A welded stand holds a clamping fixture whose axle lies 1,022 mm above the floor. The front pair of legs and the rear pair are joined only by the piece I want from you, one on the left and one on the right: 240 a year.

The legs are rectangular steel tube, 50 × 40 × 3 mm, with the 50 mm side running front to rear. Their centres are 496 mm apart in that direction. Your piece is welded between them with its middle 497 mm above the floor. The feet are anchored, but count them as hinges.

Somebody may lean on the fixture with 500 N from front or rear, at the axle's height. The stand is painted after welding and stays indoors.

As the feet count as hinges, this piece alone keeps the legs square. Each leg takes 125 N. The piece then sees 125 × (497 + 525) = 128 N m at each end.

I use the legs' own tube, 50 × 40 × 3 mm in S235, so the saw works from one stock. It stands with its 50 mm side upright, which makes it 1.4 times as stiff as lying flat. Stress is about 20 MPa. Its 40 mm width equals the leg's face, so the sides run flush.

The length is 496 − 50 = 446 mm, sawn square at both ends. Welding closes the tube, so a 5 mm hole in the underside lets the hot air out. There it also stays out of sight and collects no dirt.

CAD program (CadQuery, mm):

```python
"""Stand tie."""

import cadquery as cq

LEDGE = (660, 50, 40)
LEDGE_WALL = 3
PILLOW_Y = 248


def box_section(width, height, wall, length):
    """A cold-formed hollow section, EN 10219."""
    outer = cq.Workplane("XY").box(length, width, height).edges("|X").fillet(2 * wall)
    inner = (
        cq.Workplane("XY")
        .box(length, width - 2 * wall, height - 2 * wall)
        .edges("|X")
        .fillet(wall)
    )
    return outer.cut(inner)


length = 2 * PILLOW_Y - LEDGE[1]
width = LEDGE[2]
height = LEDGE[1]

tube = box_section(width, height, LEDGE_WALL, length)
vent = (
    cq.Workplane("XY", origin=(0, 0, -height / 2))
    .circle(5 / 2)
    .extrude(2 * LEDGE_WALL)
)
tube = tube.cut(vent)  # vent for welding

result = tube
```
